Please design the clamp that holds a solar lead in its plug. A tug of 80 N on the lead must not reach the crimped contact inside.

Take the end face of the plug's threaded spigot as zero, positive towards the lead's exit. The spigot's bore is 10.4 mm there, and its thread is M14 x 1.5. A nut screws over it. When tight, the nut's 14 mm bore ends at 1 mm, and a cone follows, from 12 mm across at 1 mm to 7.3 mm at 5.9 mm.

The lead is 5.7 mm across, with a soft jacket. It is pushed through your part by hand before the nut is tightened. A rubber seal round the lead sticks out of the spigot, 10.6 mm across at 0 and 7.3 mm at its end, at 3.4 mm. The clamp must press on it as the nut closes.

The plug lives outdoors at -40 to 65 °C. Yearly need: 1.2 million, four to each inverter.

The nut's cone can do the clamping, so the part is a ring with six jaws that the cone pushes inwards. The cone narrows towards the lead's exit, and a tug draws the jaws further into it. At 80 N each jaw holds about 13 N.

The ring is 12 mm across and 1 mm high, and stands on the spigot's end. Slits 1 mm wide and 4.5 mm long part the jaws. At their tips a land 0.6 mm long has a bore of 5.1 mm, which bites 0.3 mm into the jacket. Behind it the bore widens to 9.9 mm and presses on the seal's nose.

I mould the jaws in their closed position. The lead spreads them, and the nut brings them back, so their roots aren't left bent. PA6 is tough enough for that flexing. The tips end 0.4 mm before the cone does, so they don't run against the nut's end wall.

Slits and cone open towards the tips and the bore towards the ring, so the injection mould needs no slides.

The model, in CadQuery:

```python
"""PV collet."""

import cadquery as cq

DC_CABLE = 5.7
PV_NUT = 18.5
PV_THREAD = 14
PV_SPIGOT = 11
NUT_END = 1.6
JAWS, JAW_SLIT, JAW_BITE, JAW_LAND, JAW_END = 6, 1, 0.3, 0.6, 0.4
PV_GLAND = (PV_NUT, PV_THREAD, PV_SPIGOT, DC_CABLE)


def turned(profile):
    """A solid of revolution about z, from (diameter, z) corners."""
    return (
        cq.Workplane("XZ")
        .polyline([(d / 2, z) for d, z in profile])
        .close()
        .revolve(360, (0, 0), (0, 1))
    )


def gland_cone(length, thread, spigot, cable):
    """(diameter, z) at both ends of the cone in a gland nut."""
    return [(thread - 2, -spigot - 1), (cable + 1.6, NUT_END - length)]


def collet_bore(length, thread, spigot, cable):
    """(diameter, z) corners of the bore, from the spigot down."""
    tip, bite = NUT_END - length + JAW_END, cable - 2 * JAW_BITE
    return [(thread - 4.1, -spigot), (thread - 4.2, -spigot - 0.6), (bite, tip + JAW_LAND), (bite, tip)]


def make_collet(length, thread, spigot, cable):
    """Stands on the spigot's end, which lies at z = -spigot, here -11; the lead's exit is towards -z. The lead spreads its jaws; the nut's cone forces them back, onto the seal's nose and into the jacket."""
    root, tip = gland_cone(length, thread, spigot, cable)
    slope = (root[0] - tip[0]) / (root[1] - tip[1])
    end = (tip[0] + JAW_END * slope, tip[1] + JAW_END)
    bore = collet_bore(length, thread, spigot, cable)
    slits = (
        cq.Workplane("XY", origin=(0, 0, root[1] - length))
        .polarArray(0, 0, 360 / JAWS, JAWS // 2, fill=False)
        .box(thread, JAW_SLIT, length, centered=(True, True, False))
    )
    return turned([*bore, end, root, (root[0], -spigot)]).cut(slits)


result = make_collet(*PV_GLAND)
```
